- A rest under the rear edge of a robot's wire feeder, for when the case is taken off and set down on a bench.
- Datum: the flat underside of the case; distances from its rear face.
- Case: underside 188 mm wide, sheet steel 1.5 mm thick.
- Four M5 screw heads stand 5 mm below the underside: two 70 mm and two 180 mm in front of the rear face.
- On the robot, a support ends 55 mm in front of the rear face; the foot must stay behind it and not stick out past the rear face.
- It should hold the rear edge about 10 mm off the bench.
- Load: half of a 7 kg case, set down hard, say 150 N.
- Workshop dust; scraped over benches.
- 600 a year.

A strip of 1.5 mm DC01, bent twice, does this without any loose piece. Its first 20 mm lies flat under the case and is welded there. It then slopes down at 60° and turns level again into a 13 mm toe, 11 mm below the case. On the bench the case leans forward slightly, onto the front two screw heads, and bears on the toe's bend, so no cut edge digs in.

At 179 mm wide it spans nearly the whole case, which keeps it from rocking. With 150 N on the toe's bend, some 8 mm behind the welded flat, the bending stress is 150 × 8 / (179 × 1.5² / 6) = 18 MPa, far below yield.

The flat starts 44 mm in front of the rear face, 11 mm clear of the support, and the toe ends about 3 mm inside that face. Coating follows the welding.

The part in build123d (millimetres):

```python
"""Feeder foot, placed as on the robot: z points up and y to the rear; the case's underside is z = 126 and its rear face y = 380."""

import math
from build123d import *

Y = Vector(0, 1, 0)
Z = Vector(0, 0, 1)


def block(x0, x1, y0, y1, z0, z1):
    return Solid.make_box(x1 - x0, y1 - y0, z1 - z0, Plane((x0, y0, z0)))


def leg(a, b, out, up, t, r, *bends):
    """Sheet of thickness t that runs on from the edge a-b of a panel's lower face: (angle toward up, flat length) for each bend."""
    a, b, heading, up = Vector(a), Vector(b), Vector(out).normalized(), Vector(up).normalized()
    hinge, p, lower, upper = Axis((0, 0, 0), heading.cross(up)), a, [], []
    for angle, length in bends:
        reach = r + t if angle > 0 else -r
        centre, ups = p + up * reach, [up.rotate(hinge, angle * f) for f in (0, 0.5, 1)]
        heading, up = heading.rotate(hinge, angle), ups[2]
        for edges, radius in ((lower, reach), (upper, reach - t)):
            arc = [centre - u * radius for u in ups]
            edges += [Edge.make_three_point_arc(*arc), Edge.make_line(arc[2], arc[2] + heading * length)]
        p = centre - up * reach + heading * length
    ends = [Edge.make_line(lower[0] @ 0, upper[0] @ 0), Edge.make_line(lower[-1] @ 1, upper[-1] @ 1)]
    return Solid.extrude(Face(Wire(lower + upper + ends)), b - a)


FEEDER_X = (-69, 119)
FEEDER_Z = (126, 370)
SHEET_T = 1.5
SHEET_R = 1.5
SHEET_BEND = SHEET_T + SHEET_R
FOOT_Y, FOOT_H, FOOT_TOE = (336, 356), 11, 13  # the foot under the case's rear edge

(x0, x1), (y0, y1), z = (FEEDER_X[0] + 2 * SHEET_BEND, FEEDER_X[1] - SHEET_BEND), FOOT_Y, FEEDER_Z[0]
with BuildPart() as foot:
    add(block(x0, x1, y0, y1, z - SHEET_T, z))
    add(leg((x0, y1, z), (x1, y1, z), Y, -Z, SHEET_T, SHEET_R, (60, (FOOT_H - 2 * SHEET_BEND * 0.5 - SHEET_T * 0.5) / math.sin(math.radians(60))), (-60, FOOT_TOE)))

result = foot.part
```
